Design the driving member of a two-roller clutch. It must push two opposite steel rollers, 6 x 8 mm, out into a drum's pockets when turned either way, and let them in when centred. It also carries a 4 x 8 mm magnet that pulls them in.

Seated rollers have their centres 10.1 mm from the axis. To turn freely, the drum needs the rollers' outsides within 11.4 mm. The roller cage's fingers leave a radius of 8.7 mm.

Heights run down from the output shaft's end, which the part meets. The cage's thrust face is at 8.1 mm. Below it the part runs in 8.25 mm bores, the cage's and then a fixed one that ends at 16.1 mm. A coupling hub starts at 16.7 mm and is 6.5 mm long, with a bore of 8.06 mm and flats 6.08 mm apart.

Peak torque is 1.6 N m, at 100 rpm. Yearly need: 50,000.

Two parallel flats do both jobs. At 9 mm apart, a centred cam lets the rollers in to 7.5 mm, so their outsides lie at 10.5 mm and clear the drum by 0.9 mm. Turned by 42 degrees, the flats hold them at 10.1 mm. Each roller then bears 6.75 mm along its flat, still about 0.3 mm inside the edge of the 8.5 mm lobes. The force is 1.6 / (2 × 0.00675) = 119 N.

A steel cam would short the magnet, so this one is die cast in zinc. The magnet lies in a 4.1 mm hole straight across, a pole toward each roller.

Below the lobes comes an 8 mm journal, then a stub with flats 6 mm apart for the hub. The stub's flats see about 1.5 × 1,600 / (7 × 5.9) = 58 MPa. Journal and flats are machined after casting. Cored holes in both lobes and up the stub keep the walls even.

CAD program (FreeCAD, mm):

```python
"""Clutch cam. Of zinc, which lets the magnet's field reach the rollers. Z = 0 is the underside of the lobes."""

import math

import FreeCAD as App
import Part
from FreeCAD import Vector

WALL, DRAFT = 2, 1  # mouldings
LEAD_IN = 0.4  # chamfer of seats and bores
SHAFT_D = 8
DRIVE_AF = 6
CAM_R, CAM_AF, CAM_H, CAM_JOURNAL = 8.5, 9, 8.1, 8.6
CAM_CORE_D, CAM_CORE_X, CAM_CORE_DEPTH = 3.2, 5.2, 11
MAGNET_BORE = 4.1
HUB_H = 6.5
STUB_L = HUB_H - 0.2  # the flats that a hub sits on


def double_d(diameter, across, z):
    r, y = diameter / 2, across / 2
    x = math.sqrt(r**2 - y**2)
    a, b, c, d = Vector(x, -y, z), Vector(x, y, z), Vector(-x, y, z), Vector(-x, -y, z)
    edges = [
        Part.Arc(a, Vector(r, 0, z), b).toShape(),
        Part.LineSegment(b, c).toShape(),
        Part.Arc(c, Vector(-r, 0, z), d).toShape(),
        Part.LineSegment(d, a).toShape(),
    ]
    return Part.Face(Part.Wire(edges))


def rod(diameter, start, end, taper=0, at=(0, 0)):
    """A round boss or core; taper is the draft by which it narrows from start to end."""
    height = abs(end - start)
    base = Vector(at[0], at[1], start)
    way = Vector(0, 0, 1 if end > start else -1)
    if not taper:
        return Part.makeCylinder(diameter / 2, height, base, way)
    tip = diameter / 2 - height * math.tan(math.radians(taper))
    return Part.makeCone(diameter / 2, tip, height, base, way)


def magnet_pin(length):
    """The hole across the cam, from its far flat."""
    return Part.makeCylinder(MAGNET_BORE / 2, length, Vector(0, -CAM_AF / 2, CAM_H / 2), Vector(0, 1, 0))


end = -CAM_JOURNAL - STUB_L

lobes = rod(2 * CAM_R, 0, CAM_H, DRAFT)
lobes = lobes.common(Part.makeBox(3 * CAM_R, CAM_AF, CAM_H, Vector(-1.5 * CAM_R, -CAM_AF / 2, 0)))

stub = double_d(SHAFT_D, DRIVE_AF, end).extrude(Vector(0, 0, STUB_L))
stub = stub.makeChamfer(LEAD_IN, [e for e in stub.Edges if abs(e.CenterOfMass.z - end) < 0.01])

cam = lobes.multiFuse([rod(SHAFT_D, 0, -CAM_JOURNAL), stub]).removeSplitter()

cam = cam.cut(magnet_pin(CAM_AF))
cam = cam.cut(rod(CAM_CORE_D, end, end + CAM_CORE_DEPTH, 2))
for side in (-1, 1):
    cam = cam.cut(rod(CAM_CORE_D, CAM_H, WALL, 2, (side * CAM_CORE_X, 0)))

core_ends = [e for e in cam.Edges if isinstance(e.Curve, Part.Circle) and e.Curve.Radius < CAM_CORE_D / 2 - 0.1]
cam = cam.makeFillet(0.5, core_ends)

result = cam
Part.show(result)
```
